- The turning part of a stopcock for solvents at 0 to 110 °C, whose nut is eased a quarter turn above 60 °C. It seals without grease, opens in 90° and holds any setting.
- Datum: where the barrel's axis crosses two 4 mm ports, above and below.
- Barrel: polished glass, taper 1:5, from 18.2 mm at +14.5 to 12.4 mm at −14.5. It should be able to wear in by 1 mm.
- Behind the barrel, on the same axis: a washer 2.5 mm thick that must turn with this part (hole 10.5 mm, with a flat 4.25 mm from centre), an O-ring 10 × 3.5 squeezed 0.6 mm, and an M10 × 1.5 nut 12 mm long. They pull with about 48 N.
- In front: a cross handle, in line with the flow when open. Seat 7.6 mm; a collar of 8.5 mm with a 45° shoulder on one side and a bead of 7.8 mm on the other, beginning 9.2 mm from the axis. Torque 190 N mm.

PTFE takes the solvents and slides on polished glass without grease. It is turned from rod, with taper and thread cut in one chucking so that they run true to each other.

The taper runs from −13.5 to +15.5. At both ends it is offset 1 mm toward the handle, so the plug can draw in that far as it wears before its rear shoulder comes level with the glass.

The cross bore is 4 mm, like the ports. At 15.3 mm diameter a quarter turn is 12 mm of surface, which leaves about 8 mm of sealing land when shut.

The tail is 10 mm with an M10 thread, and ends at −31, so about 10 mm of full thread is in the nut. A flat 4 mm from the axis keys the washer.

The head is 18.4 mm across. Its 7.5 mm hole at +24 grips the handle's seat by 0.1 mm and lies parallel to the bore. A 90° countersink stops the collar. The handle's collar clears the barrel by 24 − 14.5 − 4.25 = 5.25 mm.

CAD program (FreeCAD, mm):

```python
"""Plug."""

import FreeCAD as App
import Part
from FreeCAD import Vector

COCK_BORE, PLUG_D, PLUG_TAPER, BARREL_L = 4, 18.2, 1 / 5, 29
BARREL_END = BARREL_L / 2
HEAD_END, HANDLE_AT = 32, 24
TAKE_UP = 1  # the plug can draw in so far as it wears
TAIL_D = 10
TAIL_END = -31
TAIL_FLAT = 4
HANDLE_D = 7.5
HANDLE_SINK = 1
SHOULDER = TAKE_UP - BARREL_END


def turned(profile):
    """The solid of a profile of corners (r, z) about the z axis."""
    points = [Vector(0, r, z) for r, z in profile]
    face = Part.Face(Part.makePolygon(points + points[:1]))
    return face.revolve(Vector(0, 0, 0), Vector(0, 0, 1), 360)


def plug_r(z):
    return PLUG_D / 2 - (BARREL_END - z) * PLUG_TAPER / 2


HEAD_R, TAIL_R, PLUG_CHAMFER = plug_r(BARREL_END + TAKE_UP), TAIL_D / 2, 1
PLUG_PROFILE = [(0, TAIL_END), (TAIL_R - PLUG_CHAMFER, TAIL_END), (TAIL_R, TAIL_END + PLUG_CHAMFER), (TAIL_R, SHOULDER), (plug_r(SHOULDER), SHOULDER),
                (HEAD_R, BARREL_END + TAKE_UP), (HEAD_R, HEAD_END - PLUG_CHAMFER), (HEAD_R - PLUG_CHAMFER, HEAD_END), (0, HEAD_END)]

plug = turned(PLUG_PROFILE)
for diameter, z in ((COCK_BORE, 0), (HANDLE_D, HANDLE_AT)):
    plug = plug.cut(Part.makeCylinder(diameter / 2, 2 * PLUG_D, Vector(-PLUG_D, 0, z), Vector(1, 0, 0)))

sink_r = HANDLE_D / 2 + HANDLE_SINK
plug = plug.cut(Part.makeCone(sink_r, 0, sink_r, Vector(HEAD_R, 0, HANDLE_AT), Vector(-1, 0, 0)))

plug = plug.cut(Part.makeBox(TAIL_D, TAIL_D, SHOULDER - TAIL_END, Vector(TAIL_FLAT, -TAIL_D / 2, TAIL_END)))

result = plug.removeSplitter()
Part.show(result)
```
